After the coils of a servo motor have been drawn into its stator, each slot's mouth must be closed so that no wire can reach the iron or the rotor; 18 slots in each of 800 motors a year need it. From the motor's axis, the iron's bore lies at 28.5 mm, the mouth is 2.5 mm wide and opens into the slot at 29.4 mm, and an insulating liner 0.25 mm thick covers the flanks from 30 mm outward, where the slot is about 4.5 mm wide inside it and spreads at 20°. The iron is 50 mm long, the liner stands out 2.5 mm at both ends, and the winding may reach 145 °C.

A flat strip would leave a gap at each edge, where a wire could slip past. The wedge is therefore a U: its round back, 2.5 mm in radius, lies on the tips of the teeth, and two legs 2.5 mm long run outward inside the liner. Wires press the legs against the liner and so close the joint.

The back comes to 29.0 mm from the axis, which keeps it 0.5 mm back from the surface of the iron's bore and away from the rotor.

It is cut from PET-based class F laminate on a steel-rule die and folded hot. At 0.35 mm it is thicker than the liner, because it bridges the open mouth and is pushed in lengthwise. Its 55 mm length matches the liner's, so the overlap goes on past both ends of the iron.

The model, in CadQuery:

```python
"""Slot wedge."""

import math
import cadquery as cq

SHEET_T, SHEETS = 0.5, 100
STACK_L = SHEET_T * SHEETS
SLOTS = 18
SLOT_PITCH = 360 / SLOTS
TOOTH_W = 5.4
SLOT_BOTTOM = 43.5
SLOT_CENTRE = (SLOT_BOTTOM + TOOTH_W / 2) / (1 + math.sin(math.radians(SLOT_PITCH / 2)))  # of its round bottom
SLOT_ROUND = SLOT_BOTTOM - SLOT_CENTRE
FILM_T, FILM_PLAY, CUFF = 0.25, 0.02, 2.5  # slot liner, and how far it stands out of the stack
LINED = FILM_PLAY + FILM_T
WEDGE_CENTRE, WEDGE_T, WEDGE_LAP = 31.5, 0.35, 2.5  # its round back lies on the tooth tips; its legs lap the liner's


def polar(r, angle):
    return r * math.cos(math.radians(angle)), r * math.sin(math.radians(angle))


def wedge_leg(inset):
    """A face of the wedge, inset from the iron: the radius of its round back, and the leg's root and tip (u, v)."""
    radius = SLOT_ROUND - inset - (SLOT_CENTRE - WEDGE_CENTRE) * math.sin(math.radians(SLOT_PITCH / 2))
    root = cq.Vector(WEDGE_CENTRE, 0) + cq.Vector(*polar(radius, 90 + SLOT_PITCH / 2))
    tip = root + cq.Vector(*polar(WEDGE_LAP, SLOT_PITCH / 2))
    return radius, (root.x, root.y), (tip.x, tip.y)


outer_radius, outer_root, outer_tip = wedge_leg(LINED)
inner_radius, inner_root, inner_tip = wedge_leg(LINED + WEDGE_T)

wedge = (
    cq.Workplane("XY")
    .moveTo(*outer_root)
    .threePointArc((WEDGE_CENTRE - outer_radius, 0), (outer_root[0], -outer_root[1]))
    .lineTo(outer_tip[0], -outer_tip[1])
    .lineTo(inner_tip[0], -inner_tip[1])
    .lineTo(inner_root[0], -inner_root[1])
    .threePointArc((WEDGE_CENTRE - inner_radius, 0), inner_root)
    .lineTo(*inner_tip)
    .lineTo(*outer_tip)
    .close()
    .extrude(STACK_L + 2 * CUFF)
)

result = wedge
```
